A wheel hub slides along a 10 mm thick pad, welded to a steel plate, to tighten its chain, and four bolts then clamp it. An M10 × 30 set screw pushes the hub along. This part holds the screw.

What it must do:
- Stand on the plate and hold the screw's axis 15.5 mm above it, in line with the middle of the hub flange's edge.
- Let the screw push the flange 8 mm from its starting position.
- Leave thread behind for a 5 mm thick locknut.
- Fit with its screw into the 32 mm between the flange's starting edge and a cover on the plate. The pad begins 3 mm beyond that edge, under the flange. Above the plate, 60 mm is free.
- Withstand 7.7 kN back along the screw, the chain's peak pull, should the clamping bolts slip.

It is exposed to mud. Eight go on each machine, so 2,400 a year.

This is a small block with one thread, so I saw it from flat bar, then drill and tap it. S235 welds easily to the plate.

Its thickness follows from the screw. With the face set 2 mm from the flange, the screw has to stand out 10 mm at full travel. A 12 mm block then leaves 30 - 12 - 10 = 8 mm behind, enough for the 5 mm nut. Twelve millimetres is also 1.2 diameters of thread.

The block stands 26 mm high and is 30 mm wide. If the hub slips, 7.7 kN at 15.5 mm bends it at the weld with 119 N m. A section of 30 × 12 mm has a modulus of 720 mm³, so it sees 166 MPa against a yield of 235. The thread is masked when the lug is painted.

The part in CadQuery (millimetres):

```python
"""Jack lug, drawn lying down: x points away from the plate, which it meets at x = -13. The screw runs along z, and the face at z = 0 is toward the flange."""

import cadquery as cq

PAD_T = 10
JACK_LUG = (26, 30, 12)
HUB_FLANGE_T = 11

JACK_UP = PAD_T + HUB_FLANGE_T / 2  # from the outer plate to the screw

result = (
    cq.Workplane("XY")
    .box(*JACK_LUG, centered=(True, True, False))
    .faces(">Z")
    .workplane(origin=(0, 0, 0))
    .center(JACK_UP - JACK_LUG[0] / 2, 0)
    .hole(10)
)
```
